This piece keeps the wiring tidy inside a motorised exoskeleton joint, where a rim turns close to the leads. Datum: the joint's axis, on the face of a metal plate.

- The motor's flange, 101 mm across, passes through.
- The turning rim, 133 mm inside and 142 outside, starts 11.5 mm above the plate. A strip on its outside stands out to 72.1 mm from the axis, and passes below the axis as the joint turns. Leads must never touch it, including those that rise outside it below the axis.
- Circuit board, 80 x 60 mm, centred 112 below the axis and 5 above the plate. Four M3 screws, at 36 across and 26 up and down from its middle, go on into the plate.
- A thermal pad, 56 x 22, joins the board's middle to the plate.
- Angle sensor: two 2.2 mm thread-forming screws, 10.5 either side and 58 below the axis, seat 30.3 above the plate.
- A cable, about 6 mm thick, runs round at 59 mm radius and on to the board. It needs tying down.
- The plate is warm, up to 70 C. Above the axis it has windows and, to one side, an open slot in which the lever of the brake's hand release swings, 0.3 mm below the plate's face. The lever must stay free. A structural block crosses 78 mm below the axis, from 40 above the plate.
- 240 a year.

So many small supports in one place call for a print. ASA stands the warm plate, and filament printing needs no tool. The floor is 1.2 mm thick, with a hole of 101.4 for the flange.

Fixed walls keep leads and rim apart. One stands just inside the rim, 0.7 mm from it and up to 24 mm high. Another lies under the rim's edge with a 0.7 mm gap. Below the axis an arc rises outside the rim to 50 mm, 2.2 mm away from it and 1.1 mm from its strip, and the leads climb behind that. It ends 74.4 mm from the axis, short of the structural block. A low gap under the arc's roof lets the leads out to the board.

Four posts of 7.5 mm hold the board 5 mm up, and its screws clamp the tray as well. But they all lie below the axis, and the far side of the ring is 160 mm from the nearest: with the screws alone, a pull of less than 0.1 N there would bend the thin floor up by 0.7 mm, and the wall would rub on the rim. So the floor above the axis is also glued to the plate's metal, with a thin film of neutral-cure silicone, 3 mm wide, along its outer edge, outside the plate's windows. A dummy flange on the plate centres the ring, and a weight presses it flat, until the silicone has cured; only then does the motor go in. There must be none within 10 mm of the release lever's slot: squeezed out there, it could stick the lever and with it the brake. A window of 58 x 24 lets the thermal pad touch metal. Two pillars carry the sensor. Five small bridges, three on the cable's circle and two nearer the board, take cable ties. The two nearer the board stand in the open, 76 mm below the axis and 2.4 mm clear of the edge of the arc's roof, so that the cable has room to rise on to them. At 62 mm they would be under that roof, with 5.4 mm over them, too little for the 6 mm cable and its tie. The roof and bridges are printed over supports.

The part in FreeCAD (millimetres):

```python
"""Driver tray. The fixed rim of the joint, which keeps the leads off the drum; it carries the reader, the tie bridges and the driver."""

import math
import FreeCAD as App
import Part
from FreeCAD import Vector

CENTRE = [(0, 0)]
CLEAR = {2: 2.4, 3: 3.4, 4: 4.5, 5: 5.5, 6: 6.6, 8: 9}  # ISO 273 clearance holes


def polar(r, angle):
    return r * math.cos(math.radians(angle)), r * math.sin(math.radians(angle))


def pairs(x, *ys):
    return [(s * x, y) for y in ys for s in (-1, 1)]


INSIDE = 66.5
FLANGE_D = 101
DRUM_R = 71
DRUM_Z = 11.5
CODE_Z = 37.8
READER_GAP = 0.5
READER_T = 7
READER_Y = -58
READER_Z = CODE_Z - READER_GAP - READER_T
READER_HOLES = pairs(10.5, READER_Y)
TRAY_T = 1.2
TRACK_R = 59
TRAY_TIES = (-35, 90, 215)
DRIVER_TIE = (30, -76)  # in the open, between the arc's roof and the board
DRIVER_Y = -112
DRIVER_Z = 5
DRIVER_HOLES = pairs(36, -26, 26)
TRAY_HOLES = [(x, y + DRIVER_Y) for x, y in DRIVER_HOLES]
END_R = 73


def posts(points, d, z0, z1):
    return [Part.makeCylinder(d / 2, z1 - z0, Vector(x, y, z0)) for x, y in points]


def ring(bore, d, z0, z1):
    outer = Part.makeCylinder(d / 2, z1 - z0, Vector(0, 0, z0))
    return outer.cut(Part.makeCylinder(bore / 2, z1 - z0, Vector(0, 0, z0)))


def block(x0, x1, y0, y1, z0, z1, r=0):
    box = Part.makeBox(x1 - x0, y1 - y0, z1 - z0, Vector(x0, y0, z0))
    if r:
        upright = [e for e in box.Edges if abs(e.Vertexes[0].Z - e.Vertexes[1].Z) > 1e-6]
        box = box.makeFillet(r, upright)
    return box


def tie_bridge(point, angle, z):
    """A bar on two feet, along angle, for a cable tie to pass under."""
    bridge = block(-4.5, 4.5, -2, 2, 0, 3).cut(block(-2, 2, -2, 2, 0, 1.5))
    place = App.Placement(Vector(*point, z), App.Rotation(Vector(0, 0, 1), angle))
    return bridge.transformed(place.toMatrix())


roof = DRUM_Z - 0.7
tray = ring(130, 148.8, roof - TRAY_T, roof).fuse(ring(146.4, 148.8, roof - TRAY_T, 50)).removeSplitter()
tray = tray.common(block(-42, 42, -2 * END_R, 0, 0, INSIDE))
tray = tray.fuse(ring(2 * DRUM_R - 3.2, 2 * DRUM_R, 0, roof)).removeSplitter()
tray = tray.fuse(ring(129.2, 131.6, 0, 24)).removeSplitter()
tray = tray.cut(block(-38, 38, -END_R, 0, 0, roof - TRAY_T))
tray = tray.fuse(posts(CENTRE, 2 * DRUM_R, 0, TRAY_T)).removeSplitter()  # above the axis, its outer edge is glued to the plate, but not within 10 of the release lever's slot
tray = tray.fuse(block(-40, 40, DRIVER_Y - 30, -50, 0, TRAY_T, 4)).removeSplitter()
tray = tray.cut(posts(CENTRE, FLANGE_D + 0.4, 0, TRAY_T))
tray = tray.cut(block(-29, 29, DRIVER_Y - 12, DRIVER_Y + 12, 0, TRAY_T, 3))  # window for the gap pad
tray = tray.fuse(posts(TRAY_HOLES, 7.5, 0, DRIVER_Z)).removeSplitter()
tray = tray.cut(posts(TRAY_HOLES, CLEAR[3], 0, DRIVER_Z))
tray = tray.fuse([block(x - 2.8, x + 2.8, y - 4.5, y + 4.5, 0, READER_Z, 2) for x, y in READER_HOLES]).removeSplitter()
tray = tray.cut(posts(READER_HOLES, 1.8, READER_Z - 8, READER_Z))
ties = [tie_bridge(polar(TRACK_R, angle), angle + 90, TRAY_T) for angle in TRAY_TIES]
ties += [tie_bridge(spot, 90, TRAY_T) for spot in pairs(*DRIVER_TIE)]
tray = tray.fuse(ties).removeSplitter()

result = tray
Part.show(result)
```
